In a cylinder escapement the balance's arbor is a notched tube, and the escape wheel's teeth rest on its outside and inside in turn. Design the tube. Heights are from the plate's train side.

- Escape wheel: axis 4 mm away, turning clockwise; 15 wedge teeth, tips at 3.90 mm radius, heels at 4.15 and 9.8 degrees behind. Teeth stand from -0.85 to -0.15 mm, the wheel's arms from -0.85 to -0.65.
- The tube must pass endwise between two teeth at assembly.
- Ends at -1.7 and 2.0 mm. A plug with a pivot enters each end by 0.65 mm and is lapped to fit.
- The balance's hub is pushed on between 0.75 and 2.0 mm.
- Swing: up to 176 degrees each way, without touching the wheel's arms.
- Five beats a second, with sliding contact and a trace of oil.
- 300 a year.

From one tooth's heel to the next tip is about 1.03 mm, so the tube is 0.98 mm outside. The 0.78 bore leaves a 0.1 mm wall. A tooth is 0.73 mm from tip to heel, so it fits inside with its tip resting on the wall.

The teeth rub on it at every beat, so it is tool steel: turned, drilled and notched soft, then hardened, ground and lapped.

The notch runs from -1.0 to 0.4 mm. Below it, 0.7 mm of whole tube holds the lower plug; above it, 1.6 mm takes the other plug and the hub. Both lips reach 0.07 mm past the diameter. The entry lip is rounded, and the exit lip is bevelled from inside to a 0.03 mm land.

On a wide swing the shell would strike the wheel's arm, so a deeper slot from -1.0 to -0.5 mm lets the arm in. Only a narrow strip of wall is left there, the weakest section of the piece.

The part in OpenSCAD (millimetres):

```openscad
// Cylinder. At rest its shell stands on +x, away from the escape wheel; the entry lip is on +y.

$fn = 96;
eps = 0.01;

function polar(r, angle, start = [0, 0]) = start + r * [cos(angle), sin(angle)];

CYLINDER_D = 0.98;
CYLINDER_BORE = 0.78;
CYLINDER_Z = -1.7;
CYLINDER_TOP = 2;

LIP = 0.07;
NOTCH_Z = -1;
NOTCH_TOP = 0.4;
SLOT_TOP = -0.5;
SLOT_WAY = 62;
SLOT_BACK = 0.36;

// the entry lip is rounded, the exit lip bevelled from inside
ENTRY_ROUND = 0.06;
EXIT_LAND = 0.03;

module cylinder_blank() {
    translate([0, 0, CYLINDER_Z])
        difference() {
            cylinder(d = CYLINDER_D, h = CYLINDER_TOP - CYLINDER_Z);
            translate([0, 0, -eps])
                cylinder(d = CYLINDER_BORE, h = CYLINDER_TOP - CYLINDER_Z + 2 * eps);
        }
}

EXIT_LIP = [-LIP, EXIT_LAND - sqrt(pow(CYLINDER_D, 2) / 4 - pow(LIP, 2))]; // where its bevel begins

module cylinder_notch() {
    entry = ENTRY_ROUND - LIP;
    wall = (CYLINDER_D + CYLINDER_BORE) / 4;
    translate([0, 0, NOTCH_Z])
        linear_extrude(NOTCH_TOP - NOTCH_Z)
            polygon([
                [-LIP, -1],
                EXIT_LIP,
                polar(0.2, 45, EXIT_LIP),
                for (a = [270 : -3.75 : 90]) polar(ENTRY_ROUND, a, [entry, wall]),
                [entry, 1],
                [-1, 1],
                [-1, -1]
            ]);
}

// banking slot, for the wheel's arms
module banking_slot() {
    rotate(SLOT_WAY)
        translate([SLOT_BACK - 2, -1, NOTCH_Z])
            cube([2, 2, SLOT_TOP - NOTCH_Z]);
}

difference() {
    cylinder_blank();
    cylinder_notch();
    banking_slot();
}
```
